The lid closes the top of a heated glue barrel, guides the cartridge in, and lets two cables through. The barrel is 64 mm outside with a 52 mm bore, and has four M3 threads on a 29 mm radius at 45° and every 90° on, for button screws on 6 mm toothed washers. The cartridge, 25.6 mm across, passes through the middle; its finger flange, 42 × 28 mm, sits 21.5 mm above the barrel's rim and must stay easy to grip. An insulating tube, 29.5 mm outside, comes up from below and ends level with the rim. Heater and sensor cables leave in 8 mm rubber boots at 20.3 mm radius, at 45° and 205°. Mains leads run beneath, so the lid needs its own earth screw inside. It gets to about 90 °C. 300 lids a year.

Nearly all of it is round about one axis, so I turn it from 6061 bar and drill the rest in a jig. Aluminium stands the heat and carries the earth.

A 2 mm spigot, 51.8 mm across, centres it in the barrel. The rim is 3 mm thick and 6.5 mm wide outside the raised middle, just enough for the 6 mm washers. Inside that the lid rises to 7 mm, which gives the boots 9 mm of length to grip, spigot included. Their holes are 7.8 mm, so the rubber is squeezed.

The neck has a 26.5 mm bore, 0.45 mm clear of the cartridge all round, and a 31 mm outside. It stops 20 mm up, 1.5 mm below the finger flange, whose ends stand out 5.5 mm past it for the fingers.

A recess of 29.7 mm from below takes the insulating tube's end, so no lead can slip into the cartridge's way. The M3 earth thread is blind, 5.6 mm deep from below.

The model, in CadQuery:

```python
"""Barrel lid."""

import math
import cadquery as cq

PITCH = {3: 0.5, 4: 0.7, 5: 0.8, 6: 1}
CLEAR = {3: 3.4, 4: 4.5, 5: 5.5, 6: 6.6}
LEAD_IN = 0.5
BARREL_D = 64
BARREL_BORE = 52
LID_RIM, LID_T, LID_STEP, NECK_D, NECK_H, LID_BORE, LID_SPIGOT, LID_SCREW_R = 3, 7, 51, 31, 20, 26.5, 2, 29
LEAD_R = 20.3
LEAD_ANGLES = (45, 205)
BOOT_D = 8
FIT = 0.2
GUARD_D = 29.5
GUARD_IN = 2.5
LID_EARTH = (18.5, -30)


def polar(r, angle):
    return r * math.cos(math.radians(angle)), r * math.sin(math.radians(angle))


def drill(places, z, d, depth):
    """Round cutters standing on height z."""
    return cq.Workplane("XY", origin=(0, 0, z)).pushPoints(places).circle(d / 2).extrude(depth)


def tap(places, z, m, depth):
    """ISO metric thread; a blind one is drilled three pitches deeper."""
    return drill(places, z, m, depth).union(drill(places, z, m - PITCH[m], depth + 3 * PITCH[m]))


def turned(points):
    """Revolves (radius, height) points about z."""
    return cq.Workplane("XZ").polyline(points).close().revolve(360, (0, 0, 0), (0, 1, 0))


LID_SCREWS = [polar(LID_SCREW_R, 45 + 90 * k) for k in range(4)]
LID_BELOW = [((BARREL_BORE - FIT) / 2 - LEAD_IN, -LID_SPIGOT), ((BARREL_BORE - FIT) / 2, LEAD_IN - LID_SPIGOT), ((BARREL_BORE - FIT) / 2, 0), (BARREL_D / 2, 0)]
LID_ABOVE = [(BARREL_D / 2, LID_RIM - LEAD_IN), (BARREL_D / 2 - LEAD_IN, LID_RIM), (LID_STEP / 2, LID_RIM), (LID_STEP / 2, LID_T - LEAD_IN), (LID_STEP / 2 - LEAD_IN, LID_T),
             (NECK_D / 2, LID_T), (NECK_D / 2, NECK_H - LEAD_IN), (NECK_D / 2 - LEAD_IN, NECK_H)]
LID_INSIDE = [(LID_BORE / 2 + LEAD_IN, NECK_H), (LID_BORE / 2, NECK_H - LEAD_IN), (LID_BORE / 2, GUARD_IN - LID_SPIGOT),
              ((GUARD_D + FIT) / 2, GUARD_IN - LID_SPIGOT), ((GUARD_D + FIT) / 2, -LID_SPIGOT)]

lid = (
    turned(LID_BELOW + LID_ABOVE + LID_INSIDE)
    .cut(drill(LID_SCREWS, 0, CLEAR[3], LID_RIM))
    .cut(drill([polar(LEAD_R, angle) for angle in LEAD_ANGLES], -LID_SPIGOT, BOOT_D - 0.2, LID_T + LID_SPIGOT))
    .cut(tap([polar(*LID_EARTH)], -LID_SPIGOT, 3, 5.6))  # earth screw
)

result = lid
```
